When a laboratory rocker starts up, its controller must know which way the platform leans, and it must see the moment of level at every crossing. A fixed light sensor watches the end of the rocking shaft through a slot 5 mm wide, which reaches from 20 to 28 mm straight below the shaft's axis and has its middle 1 mm beyond the shaft's shoulder. Design the piece that interrupts the light: it turns with the shaft up to 17° each way and sits against that shoulder on a tenon, 13 mm in diameter, 8 mm across two flats that lie level with the platform, and 1.7 mm long, with an M5 thread in its end for a screw and a 15 mm washer; the space is dry, the controller can store a small constant error, and 1,500 are made a year.

One straight edge, radial to the shaft, stands in the light beam when the platform is level. On one side of the edge is metal and on the other air, so dark or light tells the controller which way to turn.

The metal is a wedge of about 39°. The shaft turns only 17°, so the beam stays covered to the stop. The wedge's 26 mm radius reaches 6 mm into the slot and stays 2 mm off its floor.

I laser-cut it from 2 mm steel sheet. That leaves 1.5 mm to each side of the slot, and it is 0.3 mm more than the tenon's length, so the washer clamps the flag and not the shaft's end.

The hole has two flats, 8.1 mm apart. The 0.1 mm of play lets the flag turn about 0.1 / 10.2 rad = 0.6° each way, which the controller stores. A 20 mm hub surrounds the hole and supports the washer.

The model, in build123d:

```python
"""Level flag. Its straight edge cuts the sensor's beam when the platform is level; the controller stores the last half degree.

Drawn lying flat: the shaft's axis is z, -y points down to the sensor, and z = 0 sits against the shaft's shoulder."""

from build123d import *

FLAG_R = 26
FLAG_T = 2
FLAG_HUB = 20
FLAG_PLAY = 0.1
TENON_W = 8
NOSE_D = 13

with BuildPart() as flag:
    with BuildSketch():
        Circle(FLAG_R)
        Polygon((0, 0), (0, -2 * FLAG_R), (1.6 * FLAG_R, -2 * FLAG_R), align=None, mode=Mode.INTERSECT)
        Circle(FLAG_HUB / 2)
    extrude(amount=FLAG_T)
    with BuildSketch():
        Circle((NOSE_D + FLAG_PLAY) / 2)
        Rectangle(FLAG_HUB, TENON_W + FLAG_PLAY, mode=Mode.INTERSECT)
    extrude(amount=FLAG_T, mode=Mode.SUBTRACT)

result = flag.part
```
